On the Ø12 end of a ball screw, a locknut M12 × 1, 19 mm across flats, has to clamp the inner rings of two bearings, but a fixed ring with an 18 mm bore surrounds the shaft for 10.5 mm directly below them and the nut can't enter it. Something must carry the clamping force from nut to inner ring, whose face reaches Ø20, and turn at 3,000 rpm without touching the fixed ring. When the cylinder pulls it also passes up to 10.7 kN, and 240 are needed a year.

A plain sleeve reaches through the fixed ring. At 12 mm long it stands 1.5 mm out of it, so the locknut tightens on the sleeve and never on the ring.

The outside is Ø16.5, which leaves 0.75 mm all round in the 18 mm bore. The bore is 12.1 mm, so it slides over the shaft's thread. After the 0.3 mm edge breaks, the end faces have 72 mm², and the peak pull gives 10,700 / 72 = 149 MPa. The nut's clamping force comes on top: with 6 kN, from some 12 N m on the nut, the two make at most 16,700 / 72 = 232 MPa. C45 steel yields at 305 MPa or more at this small section, so it bears both, but the nut mustn't be tightened much harder.

It is turned from bar and blackened.

The part in CadQuery (millimetres):

```python
"""Bearing spacer."""

import cadquery as cq

THRUST_BEARING = (12, 32, 10, 20)  # 7201 B: bore, outside, width, over the inner ring
SPACER_D = 16.5
SPACER_L = 12
BORE = THRUST_BEARING[0] + 0.1
EDGE = 0.3

result = (
    cq.Workplane("XY")
    .circle(SPACER_D / 2)
    .circle(BORE / 2)
    .extrude(SPACER_L)
    .edges("%CIRCLE")
    .chamfer(EDGE)
)
```
